The front end of a flooded motor's rotor joins a magnet-lined can to the shaft, passes 1.8 N m and 80 N either way in sea water at up to 3,750 rpm, and should let cooling water in. With heights from its front face, the shaft has an 8.04 mm seat from -10.5 to +4.2 mm, a 7.6 mm neck 3.15 mm wide at -7.5 mm and a 10 mm collar whose face is at -11 mm; the can, 50 mm outside and 45.6 mm inside with a groove 1.1 mm wide and 0.3 mm deep that starts 0.9 mm from its end, also begins at -11 mm, and fourteen evenly spaced magnets, 8 mm wide and 2 mm thick, start at -14 mm against its bore. A propeller hub with a 14 mm opening may be bolted on with four M3 screws on a 27.5 mm circle, up to 8 mm deep, while the fixed winding, 40.4 mm across with a 20 mm opening, reaches -9.5 mm; 2,000 are needed a year.

Can and shaft must run true to each other, so rim, spigot and bore are turned in one chucking. 6061-T6 keeps the rotor light and is anodised against the sea.

The bore is 8.02 mm, 0.02 mm under the shaft's seat, and 16.5 mm long: a 17 mm hub behind the web and an 11 mm boss in front. The hub stops on the collar. Two M3 grub screws reach the neck, and 3.1 mm holes in the rim let their key through.

The 45.65 mm spigot is pressed into the can. Its ring is thin, and the loosest press would carry only about 1.5 of the 1.8 N m, so a groove faces the can's and fills with epoxy. Fourteen fingers, 3 mm long, also key the cap between the magnets. Their tips taper to lead the magnets in.

The web is 5 mm thick, enough thread for M3. Its holes go right through, so water enters when no hub is bolted on.

The part in CadQuery (millimetres):

```python
"""Front cap. Its origin is the middle of the front face."""

import math
import cadquery as cq

BODY_D = 50
BASE_H = 12.6
RUNNING_GAP = 0.4
CAN_L = 34
CAP_H = 11
RIM_CHAMFER = 1
EDGE_BREAK = 0.2
LEAD_IN = 0.3
CAN_Z = BASE_H + RUNNING_GAP
FACE_Z = CAN_Z + CAN_L + CAP_H
M3 = 3
MOUTH = 0.2  # countersink of a tapped hole, a side
HUB_SEAT_D = 8.04
COLLAR_L = 1
TUBE_END_Z = 46
CAN_BORE = 45.6  # its wall is the return path of the magnets' flux
POLES = 14
MAGNET_L, MAGNET_W, MAGNET_T = 28, 8, 2  # thickness with its glue line
MAGNET_BORE = CAN_BORE - 2 * MAGNET_T
POCKET_PLAY = 0.2  # across a magnet and along it: a glue line, full of the epoxy that the magnet is bedded in
MAGNET_SLOT_W = MAGNET_W + POCKET_PLAY
RING_SEAT_H = 2.8
RING_BORE = 42
FINGER_H = 3
TAPER_W, TAPER_ANGLE = 0.4, 30  # on both flanks of each finger's tip
MAGNET_Z = CAN_Z + RING_SEAT_H + POCKET_PLAY
BOSS_D, BOSS_H, BOSS_FILLET, BOSS_CHAMFER = 11, 5.5, 0.5, 0.4
HUB_PCD, HUB_HOLES = 27.5, 4  # M3, for a propeller hub's screws, which may enter 8 deep; left open, they let cooling water in
GRUB_FROM_FACE = 7.5
GRUB_COUNT = 2  # the second lies opposite, for balance
KEY_HOLE_D = 3.1  # lets the grub screw and its key through the rim
WEB_T = 5
HUB_D = 17
HUB_L = FACE_Z - TUBE_END_Z - COLLAR_L
CAP_BORE = HUB_SEAT_D - 0.02  # press fit, reamed to JS6; the shaft's propeller end passes through it untouched
SPIGOT_D = CAN_BORE + 0.05  # press fit, js7 in JS7; its fingers also key it to the magnets
SPIGOT_L = CAN_Z + CAN_L - MAGNET_Z - MAGNET_L
LOCK_W, LOCK_DEPTH = 1.1, 0.3  # facing grooves in spigot and can, where epoxy sets to a ring that locks them
LOCK_FROM_SEAM = 0.9


def turned(*corners):
    """A turned piece, through the (diameter, z) corners of its half section; a third number is a chamfer there."""
    points = []
    for i, (d, z, *size) in enumerate(corners):
        corner = cq.Vector(d / 2, z)
        if size:
            for next_d, next_z, *_ in (corners[i - 1], corners[(i + 1) % len(corners)]):
                side = cq.Vector(next_d / 2, next_z) - corner
                points.append(corner + side.normalized() * size[0])
        else:
            points.append(corner)
    return cq.Workplane("XZ").polyline(points).close().revolve(360, (0, 0, 0), (0, 1, 0))


def groove(d, floor_d, start, end):
    """The four corners of a square groove in a half section."""
    return (d, start), (floor_d, start), (floor_d, end), (d, end)


def around(tool, count):
    """Copies of a tool, evenly spaced about the z axis."""
    return (
        cq.Workplane("XY")
        .polarArray(0, 0, 360, count)
        .eachpoint(lambda loc: tool.val().moved(loc))
    )


def magnet_slots():
    """Fourteen gaps through a rim that ends at z = 0, which leave the tapered fingers that space the magnets."""
    half, taper_h = MAGNET_SLOT_W / 2, TAPER_W / math.tan(math.radians(TAPER_ANGLE))
    flank = [(half + TAPER_W, 0), (half, -taper_h), (half, -FINGER_H)]
    slot = (
        cq.Workplane("YZ")
        .workplane(offset=(MAGNET_BORE + MAGNET_T) / 2)
        .polyline([(-y, z) for y, z in flank] + flank[::-1])
        .close()
        .extrude(MAGNET_T, both=True)
    )
    return around(slot, POLES)


def key_holes():
    """The ways for the grub screws and their key through the cap's rim, at z = 0."""
    hole = (
        cq.Workplane("YZ")
        .workplane(offset=HUB_PCD / 2)
        .circle(KEY_HOLE_D / 2)
        .extrude((BODY_D - HUB_PCD) / 2)
    )
    return around(hole, GRUB_COUNT)


finger_tips, lock = -CAP_H - SPIGOT_L - FINGER_H, -CAP_H - LOCK_FROM_SEAM
cap = turned(
    (CAP_BORE, -HUB_L, LEAD_IN), (HUB_D, -HUB_L), (HUB_D, -WEB_T), (RING_BORE, -WEB_T),
    (RING_BORE, finger_tips), (SPIGOT_D, finger_tips, LEAD_IN),
    *groove(SPIGOT_D, SPIGOT_D - 2 * LOCK_DEPTH, lock - LOCK_W, lock), (SPIGOT_D, -CAP_H),
    (BODY_D, -CAP_H, EDGE_BREAK), (BODY_D, 0, RIM_CHAMFER), (BOSS_D, 0),
    (BOSS_D, BOSS_H, BOSS_CHAMFER), (CAP_BORE, BOSS_H, LEAD_IN))
cap = cap.edges(
    cq.selectors.BoxSelector((-BOSS_D, -BOSS_D, -0.1), (BOSS_D, BOSS_D, 0.1), boundingbox=True)
).fillet(BOSS_FILLET)
cap = cap.cut(magnet_slots().rotate((0, 0, 0), (1, 0, 0), 180).translate((0, 0, finger_tips)))
cap = (
    cap.copyWorkplane(cq.Workplane("XY"))
    .polarArray(HUB_PCD / 2, 0, 360, HUB_HOLES)
    .cskHole(M3, M3 + 2 * MOUTH, 90, depth=WEB_T)
)
grub_holes = (
    cq.Workplane("YZ")
    .center(0, -GRUB_FROM_FACE)
    .circle(M3 / 2)
    .extrude(HUB_D / 2, both=True)
)
cap = cap.cut(grub_holes).cut(key_holes().translate((0, 0, -GRUB_FROM_FACE)))

result = cap
```
